Lower half of a sealed, earthed mains controller; 3,000 a year, IP54, 0 to 40 °C. Datum: centre of the mounting face, z up, cables at −y; mm.

- Frame: M4 screws, 8 heads, at (±34,±72.5), outside the seal, reached lid-off.
- Lid: 80x175, joint z42, M4 screws at (±34,±81.5) entering 8.8. Its 2.5 foam cord runs 2.5 inside the edge, 5.4 inside the frame screws' axes; groove 2.5 wide, ceiling z45.5. Its rib at (8,−80.5) ends at z42.5. It mustn't close turned round.
- Circuit board: 66 wide, y−52.5 to 60, underside z11; M4x8 screws at (±28,−36), (±28,55); support at (0,−52.5).
- Triac, 6 W: tab on z7.5, 10.2 wide, y61 to 77; M3x6 screw at (14,74).
- Cable glands, 50 N pull: M16x1.5 at x−19 and 11, z32; M12x1.5 at x−5.5, z16.5.
- Bare M4x8 earth points, z11: (−16,72), (±31,−59).

The part must carry heat, earth and many fixings at 3,000 a year, so it is a die casting in A380, then machined and powder coated with its contacts masked.

Side walls are 3.5 mm at the rim. The end walls are 5.5 mm, because the M16 glands screw straight into one: that gives over three pitches of thread. The frame screws sit in wells bored to 8.5 mm for their 8 mm heads.

A rib 1.8 mm high leaves the foam 1.7 mm under the groove's ceiling, a 32% squeeze. The lid-screw columns are cored from below to z 28, which thins the corners and leaves 14 mm to tap.

Board and earth bosses have blind threads 8.9 mm deep, with about 1.5 mm of metal beneath, so they don't leak. The triac gets a solid pad for its heat. At the back wall a post at x −8 rises 3.5 mm above the joint; a turned lid lands on it and stays 3 mm open.

The part in FreeCAD (millimetres):

```python
"""Base."""

import FreeCAD as App
import Part
from FreeCAD import Vector
import math

WIDTH = 80
LENGTH = 175
CORNER_R = 6
BASE_H = 42
RIM_CHAMFER = 0.4
FOOT_R = 1.5
OUTER_DRAFT, INNER_DRAFT, BOSS_DRAFT, ROOT_R = 1, 1.5, 3, 0.8
WALL = 3.5
END_WALL = 5.5
FLOOR = 3
LID_SCREW_X = 34
LID_SCREW_Y = 81.5
CLEAR_D = 4.5
WELL_Y, WELL_D, WELL_BORE, WELL_FLOOR = 72.5, 9, 8.5, 16  # wells outside the seal for the installer's M4 screws, heads to 8 across
KEY_X, KEY_W, KEY_L, KEY_H = -8, 3, 3, 3.5  # a post on the back wall, on which a rib of the lid lands if that is put on the wrong way round
COLUMN_CORE_D, COLUMN_CORE_H = 7, 28  # cores that thin the base's corners
M3 = 3
M4 = 4
M4_DEPTH, M3_DEPTH = 8.9, 5.8  # blind holes, to the end of the full diameter; the M3 is tapped in a cored hole
SEAL_INSET, SEAL_R, SEAL_BESIDE_WELL = 2.5, 4, 5.4
RIB_W = 1.4
RIB_H = 1.8
RIB_R = 0.5
BOARD_FRONT = -52.5
BOARD_SCREWS = [(x, y) for x in (-28, 28) for y in (-36, 55)]
BOSS_D = 8
BOSS_H = 11
POST_D = 4
BASE_EARTH = (-16, 72)
CABLE_EARTHS = [(x, -59) for x in (-31, 31)]
TRIAC_AT, TRIAC_PAD_H, TRIAC_PAD_W, TRIAC_PAD_L, TRIAC_PAD_SHIFT = (14, 74), 7.5, 13, 15, -3.5
LARGE_D, SMALL_D = 16, 12
LARGE_AT, SMALL_AT = [(-19, 32), (11, 32)], (-5.5, 16.5)
GLAND_THREAD_L = 8
LID_SCREWS = [(i * LID_SCREW_X, j * LID_SCREW_Y) for i in (-1, 1) for j in (-1, 1)]
WELLS = [(i * LID_SCREW_X, j * WELL_Y) for i in (-1, 1) for j in (-1, 1)]


def draft(height, angle):
    """How far a drafted wall leans over its height."""
    return height * math.tan(math.radians(angle))


def rounded_wire(corners, z):
    """A closed wire at height z with right-angled corners (x, y, radius)."""
    points = [Vector(x, y, z) for x, y, r in corners]
    arcs = []
    for i, p in enumerate(points):
        r = corners[i][2]
        back = (points[i - 1] - p).normalize()
        ahead = (points[(i + 1) % len(points)] - p).normalize()
        arcs.append((p + back * r, p + (back + ahead) * (r * (1 - math.sqrt(0.5))), p + ahead * r))
    edges = []
    for arc, following in zip(arcs, arcs[1:] + arcs[:1]):
        edges.append(Part.Arc(*arc).toShape())
        edges.append(Part.makeLine(arc[2], following[0]))
    return Part.Wire(edges)


def drafted_block(x, y, top, width, length, r, height, taper):
    """A block with rounded corners, from z = top downward, narrowing by taper."""
    wires = []
    for z, inset in ((top, 0), (top - height, draft(height, taper))):
        w, l = width / 2 - inset, length / 2 - inset
        wires.append(rounded_wire([(x + i * w, y + j * l, r - inset) for i, j in ((-1, -1), (1, -1), (1, 1), (-1, 1))], z))
    return Part.makeLoft(wires, True, True)


def drafted_pin(x, y, z, d, height, taper):
    """A round pin of diameter d at z, narrowing by taper over its height (negative: downward)."""
    length = abs(height)
    return Part.makeCone(d / 2, d / 2 - draft(length, taper), length, Vector(x, y, z), Vector(0, 0, height / length))


def entry(x, z):
    """The place of a gland on the drafted front wall, z pointing out."""
    return App.Placement(Vector(x, -LENGTH / 2 + draft(BASE_H - z, OUTER_DRAFT), z), App.Rotation(Vector(1, 0, 0), 90 + OUTER_DRAFT))


def seal_outline(z, inset, end_inset=None):
    """An outline that lies inset from the case's sides and passes inside its corner columns."""
    grow = SEAL_INSET - inset
    x, y = WIDTH / 2 - inset, LENGTH / 2 - (end_inset or inset)
    column_x, column_y = LID_SCREW_X - SEAL_BESIDE_WELL + grow, WELL_Y - SEAL_BESIDE_WELL + grow
    outer_r, inner_r = SEAL_R + grow, SEAL_R - grow
    return rounded_wire([
        (x, -column_y, outer_r),
        (x, column_y, outer_r),
        (column_x, column_y, inner_r),
        (column_x, y, outer_r),
        (-column_x, y, outer_r),
        (-column_x, column_y, inner_r),
        (-x, column_y, outer_r),
        (-x, -column_y, outer_r),
        (-column_x, -column_y, inner_r),
        (-column_x, -y, outer_r),
        (column_x, -y, outer_r),
        (column_x, -column_y, inner_r),
    ], z)


def seal_band(width, height):
    """A drafted band along the seal, standing on z = 0: the rib that presses the foam."""
    lean = draft(height, BOSS_DRAFT)
    outer, inner = SEAL_INSET - width / 2, SEAL_INSET + width / 2
    band = Part.makeLoft([seal_outline(0, outer), seal_outline(height, outer + lean)], True, True)
    band = band.cut(Part.makeLoft([seal_outline(0, inner), seal_outline(height, inner - lean)], True, True))
    return band.makeFillet(RIB_R, [e for e in band.Edges if e.CenterOfMass.z > height - 0.01])


def wall_boss(x, y):
    """A boss at x, y that runs out into the nearer side wall."""
    wall_x = math.copysign(WIDTH / 2, x)
    wires = []
    for z, r in ((BOSS_H, BOSS_D / 2), (0, BOSS_D / 2 + draft(BOSS_H, BOSS_DRAFT))):
        a, b = Vector(x, y - r, z), Vector(x, y + r, z)
        wall_a, wall_b = Vector(wall_x, y - r, z), Vector(wall_x, y + r, z)
        wires.append(Part.Wire([
            Part.Arc(a, Vector(x - math.copysign(r, x), y, z), b).toShape(),
            Part.makeLine(b, wall_b),
            Part.makeLine(wall_b, wall_a),
            Part.makeLine(wall_a, a),
        ]))
    return Part.makeLoft(wires, True, True)


def blind_hole(d, depth):
    """A tapped blind hole with its drill point, from z = 0 downward."""
    hole = Part.makeCylinder(d / 2, depth, Vector(0, 0, -depth))
    return hole.fuse(Part.makeCone(0, 0.4 * d, 0.15 * d, Vector(0, 0, -depth - 0.15 * d)))


def base_outside():
    body = drafted_block(0, 0, BASE_H, WIDTH, LENGTH, CORNER_R, BASE_H, OUTER_DRAFT)
    body = body.makeFillet(FOOT_R, [e for e in body.Edges if e.CenterOfMass.z < 0.01])
    body = body.makeChamfer(RIM_CHAMFER, [e for e in body.Edges if e.CenterOfMass.z > BASE_H - 0.01])
    return body.cut([drafted_pin(x, y, 0, COLUMN_CORE_D, COLUMN_CORE_H, INNER_DRAFT) for x, y in LID_SCREWS])


def base_casting():
    lean = draft(BASE_H - FLOOR, INNER_DRAFT)
    room = Part.makeLoft([seal_outline(BASE_H, WALL, END_WALL), seal_outline(FLOOR, WALL + lean, END_WALL + lean)], True, True)
    bosses = [drafted_pin(x, y, BOSS_H, BOSS_D, -BOSS_H, -BOSS_DRAFT) for x, y in (*BOARD_SCREWS, BASE_EARTH)]
    bosses.append(drafted_pin(0, BOARD_FRONT, BOSS_H, POST_D, -BOSS_H, -BOSS_DRAFT))  # post under the terminals
    bosses += [wall_boss(*p) for p in CABLE_EARTHS]
    bosses.append(drafted_block(TRIAC_AT[0], TRIAC_AT[1] + TRIAC_PAD_SHIFT, TRIAC_PAD_H, TRIAC_PAD_W, TRIAC_PAD_L, 2, TRIAC_PAD_H, -BOSS_DRAFT))
    room = room.cut(bosses).removeSplitter()
    room = room.makeFillet(ROOT_R, [e for e in room.Edges if e.CenterOfMass.z < FLOOR + 0.01])

    casting = base_outside().cut(room)
    casting = casting.fuse(seal_band(RIB_W, RIB_H).translated(Vector(0, 0, BASE_H)))
    key = drafted_block(KEY_X, LENGTH / 2 - END_WALL - KEY_L / 2, BASE_H + KEY_H, KEY_W, KEY_L, 1, BASE_H + KEY_H - FLOOR / 2, -INNER_DRAFT)
    casting = casting.fuse(key).removeSplitter()
    casting = casting.cut([drafted_pin(x, y, BASE_H, WELL_D, WELL_FLOOR - BASE_H, INNER_DRAFT) for x, y in WELLS])
    return casting.cut([drafted_pin(x, y, 0, CLEAR_D, WELL_FLOOR, -INNER_DRAFT) for x, y in WELLS])


base = base_casting()
base = base.cut([Part.makeCylinder(M4 / 2, BASE_H - COLUMN_CORE_H, Vector(x, y, COLUMN_CORE_H)) for x, y in LID_SCREWS])
base = base.cut([Part.makeCylinder(WELL_BORE / 2, BASE_H - WELL_FLOOR, Vector(x, y, WELL_FLOOR)) for x, y in WELLS])
base = base.cut([blind_hole(M4, M4_DEPTH).translated(Vector(x, y, BOSS_H)) for x, y in (*BOARD_SCREWS, BASE_EARTH, *CABLE_EARTHS)])
base = base.cut(Part.makeCylinder(M3 / 2, M3_DEPTH, Vector(*TRIAC_AT, TRIAC_PAD_H - M3_DEPTH)))
for d, places in ((LARGE_D, LARGE_AT), (SMALL_D, [SMALL_AT])):
    for p in places:
        thread = Part.makeCylinder(d / 2, GLAND_THREAD_L, Vector(0, 0, -GLAND_THREAD_L))
        base = base.cut(thread.transformed(entry(*p).toMatrix()))

result = base.removeSplitter()
Part.show(result)
```
